- Carries six swinging razor blades under a robotic mower and spins them at 2,800 rpm, either way.
- Datum: the spindle axis and the lower face of the metal hub. Depths count down from it.
- Hub: face 44 mm across, spigot 14 mm, three M4 threads on radius 16.
- Blades: 35 × 18 × 0.6 mm, reaching 26.2 mm beyond their pivot and 8.8 behind it. Tips run on radius 118.5 and blade undersides at depth 10.
- Blade screws: M4, with a shoulder 6 mm across and 1.25 long, changed often by the owner.
- Below: a dished skid plate of 82 mm radius shares the hub's screws. Its centre is flat to radius 40, with a moulding gate's stub at radius 9.5.
- Room: guard wall at radius 123, guard roof 15 mm above the datum.
- Each blade pulls outward with 21 N. Motor torque is 0.35 N m.
- Stones, wet grass. 60,000 a year.

The blades must run 10 mm below the hub, so I dish the disc. A 3 mm centre bolts to the hub, a cone drops 5.8 mm, and a flat ring carries the pivots at radius 92. The cone also stiffens the disc. All of it draws in one direction, so it is injection moulded, in glass-filled nylon for stones and steady pull.

The disc ends at radius 104, so 14.5 mm of each blade cuts beyond it. A low upstand stiffens that edge.

Owners change blades often, and threads cut in plastic would wear out. Each pivot therefore has a boss with a 5.6 mm hole for a heat-set M4 insert, 7.5 mm deep and closed at the top. A radial rib 2 mm thick runs inward from each boss and carries its 21 N toward the cone. The screw's shoulder leaves the 0.6 mm blade about 0.65 mm of play, so it swings freely.

A relief 0.7 mm deep round the central hole clears the skid plate's gate stub.

The model, in CadQuery:

```python
"""Blade disc. The spindle is the z axis, which points up; the hub's lower face, the datum, lies at z = 80."""

import math
import cadquery as cq


def spaced(radius, count, start=0):
    return [(radius * math.cos(a), radius * math.sin(a)) for a in (math.radians(start + 360 * k / count) for k in range(count))]


FRAME = 3  # wall thickness
GATE_ROOM = 0.7
M4_INSERT = (5.6, 6)
BLADES = 6
BLADE_PIVOT = 92
DISC_Z = 71.2
HUB_Z = 80
HUB_BOLTS = spaced(16, 3, 60)


def slope(degrees):
    return math.tan(math.radians(degrees))


SKID_GATE_R = 9.5
GATE_R = SKID_GATE_R + 3

disc = (
    cq.Workplane("XZ")
    .polyline([
        (7.1, HUB_Z - FRAME + GATE_ROOM),  # room for the skid plate's gate stub
        (GATE_R - GATE_ROOM * slope(30), HUB_Z - FRAME + GATE_ROOM),
        (GATE_R, HUB_Z - FRAME),
        (45, HUB_Z - FRAME), (62, DISC_Z), (104, DISC_Z), (103.8, DISC_Z + 6), (101.6, DISC_Z + 6), (101.4, DISC_Z + FRAME),
        (62.5, DISC_Z + FRAME), (45.5, HUB_Z), (7.1, HUB_Z),
    ])
    .close()
    .revolve(360, (0, 0, 0), (0, 1, 0))
)

# A drafted boss for each blade's pivot, with a rib toward the hub
boss_height = 10 - FRAME
boss = cq.Workplane(obj=cq.Solid.makeCone(
    11.2 / 2 + boss_height * slope(1), 11.2 / 2, boss_height, cq.Vector(BLADE_PIVOT, 0, DISC_Z + FRAME), cq.Vector(0, 0, 1)
))
rib_height = HUB_Z - 1 - (DISC_Z + 2)
rib_draft = 2 * rib_height * slope(1)
rib = (
    cq.Workplane("XY", origin=(BLADE_PIVOT - 18.5, 0, DISC_Z + 2))
    .rect(29, 2)
    .workplane(offset=rib_height)
    .rect(29 - rib_draft, 2 - rib_draft)
    .loft(ruled=True)
)
pivot = boss.union(rib)
for k in range(BLADES):
    disc = disc.union(pivot.rotate((0, 0, 0), (0, 0, 1), 360 * k / BLADES))

inserts = (
    cq.Workplane("XY", origin=(0, 0, DISC_Z))
    .polarArray(BLADE_PIVOT, 0, 360, BLADES)
    .circle(M4_INSERT[0] / 2)
    .extrude(7.5)
)
bolts = (
    cq.Workplane("XY", origin=(0, 0, HUB_Z - FRAME))
    .pushPoints(HUB_BOLTS)
    .circle(4.5 / 2)
    .extrude(FRAME)
)

result = disc.cut(inserts).cut(bolts)
```
